On top of a kiosk's frame, one piece ties four posts together and carries neck, screen blocks and camera. Datum is the neck axis, x right and y rearward, in mm. The posts have M5 threads at x ±170, y -30 and 50. A 25 mm neck tube passes through; its socket below has M4 threads at ±19, ±9. The screen blocks have M4 threads at x ±37.5, y -56 and -40. The camera mount pans 15 degrees each way about x -117, y -88 on two M4 bolts, 62 mm from there and 20 degrees either side of straight back. The mount, 58 mm wide, comes up from below behind these bolts, and a screwdriver follows. Two 16 mm cable grommets sit at x ±30, y 40. The screen panel's back is at y -73. The panel is lowered into place from above after the plate is on, and its sides, x ±153 to ±169, reach back to y -61 lower down, so they must pass the plate's front corners. The neck can be pushed with 84 N, 160 mm up. Yearly need: 100.

All the neighbours meet it on level faces, so a flat plate does the job: 6061-T6, 4.76 mm thick and laser-cut. It is 364 mm wide and runs from y -64 to 62, which leaves 9 mm to the screen panel. Its front corners slope from x ±142, y -64 to x ±182, y -42, so that the panel's deeper sides pass on the way down with about 3 mm to spare.

The pan slots are arcs struck about the given pan axis, 4.5 mm wide. Their ends stop the M4 bolts at 15 degrees, so no separate stop is needed. Behind them a notch 104 mm wide, open to the rear, passes the 58 mm mount and leaves room beside it for the driver.

The notch leaves a 49 mm strip in front, less the slot. The neck's push gives 84 × 0.16 = 13.4 N m. If the strip takes half of that as twist, its shear is about 20 MPa, which the alloy carries easily.

The neck hole is 26 mm, and the post holes are 5.5 mm.

CAD program (CadQuery, mm):

```python
"""Shoulder plate."""

import math
import cadquery as cq

SIDES = (-1, 1)
CAMERA_X = -117
ROD_HOLE_D = 26
CLEAR = {3: 3.4, 4: 4.5, 5: 5.5, 8: 9}
PLATE_R = 4
POST_X, FRONT_Y, REAR_Y = 170, -30, 50
POSTS = [(s * POST_X, y) for y in (FRONT_Y, REAR_Y) for s in SIDES]
DECK_T, DECK_X, DECK_NOSE_X, DECK_YS = 4.76, 182, 142, (-64, -42, 62)
HAND_NOTCH_X, HAND_NOTCH_Y, HAND_NOTCH_W = -100, -15, 104
LENS_Y = -88
PAN = 15
PAN_BOLT_R = 62
PAN_BOLT_SPREAD = 20
GROMMET_HOLE = 16
GROMMET_X = 30
GROMMET_Y = 40
PAN_AT = (CAMERA_X, LENS_Y)
PAN_BOLT_ANGLES = [90 + s * PAN_BOLT_SPREAD for s in SIDES]
GROMMETS = [(s * GROMMET_X, GROMMET_Y) for s in SIDES]
VESA = 75
WEDGE_SCREW_YS = (-56, -40)
WEDGE_HOLES = [(s * VESA / 2, y) for s in SIDES for y in WEDGE_SCREW_YS]
SOCKET_SCREW_PITCH = (38, 18)
SOCKET_HOLES = [(s * SOCKET_SCREW_PITCH[0] / 2, t * SOCKET_SCREW_PITCH[1] / 2) for s in SIDES for t in SIDES]


def both_sides(right):
    """A symmetric outline from its right half, listed upward."""
    return right + [(-x, y) for x, y in right[::-1]]


def stop_slot(centre, pin_r, pin_angle, pin_d, width, swing):
    """An arc slot whose ends stop a pin after so many degrees each way."""
    mid = math.radians(pin_angle)
    reach = math.radians(swing) - (width - pin_d) / 2 / pin_r
    start, end = mid - reach, mid + reach
    inner, outer = pin_r - width / 2, pin_r + width / 2

    def at(r, angle, along=0):
        """The point at a radius and angle, moved along the tangent."""
        return (
            centre[0] + r * math.cos(angle) - along * math.sin(angle),
            centre[1] + r * math.sin(angle) + along * math.cos(angle),
        )

    return (
        cq.Workplane("XY")
        .moveTo(*at(outer, start))
        .threePointArc(at(outer, mid), at(outer, end))
        .threePointArc(at(pin_r, end, width / 2), at(inner, end))
        .threePointArc(at(inner, mid), at(inner, start))
        .threePointArc(at(pin_r, start, -width / 2), at(outer, start))
        .close()
    )


plate = (
    cq.Workplane("XY")
    .polyline(both_sides(list(zip((DECK_NOSE_X, DECK_X, DECK_X), DECK_YS))))
    .close()
    .extrude(DECK_T)
)

# the camera mount, its lead and the driver for its tilt screw pass here
notch = (
    cq.Workplane("XY")
    .center(HAND_NOTCH_X, HAND_NOTCH_Y + DECK_YS[-1])
    .rect(HAND_NOTCH_W, 2 * DECK_YS[-1])
    .extrude(DECK_T)
)
plate = plate.cut(notch).edges("|Z").fillet(PLATE_R)

for angle in PAN_BOLT_ANGLES:
    plate = plate.cut(stop_slot(PAN_AT, PAN_BOLT_R, angle, 4, CLEAR[4], PAN).extrude(DECK_T))

result = (
    plate.faces(">Z")
    .workplane(origin=(0, 0, 0))
    .hole(ROD_HOLE_D)
    .pushPoints(POSTS)
    .hole(CLEAR[5])
    .pushPoints(WEDGE_HOLES + SOCKET_HOLES)
    .hole(CLEAR[4])
    .pushPoints(GROMMETS)
    .hole(GROMMET_HOLE)
)
```
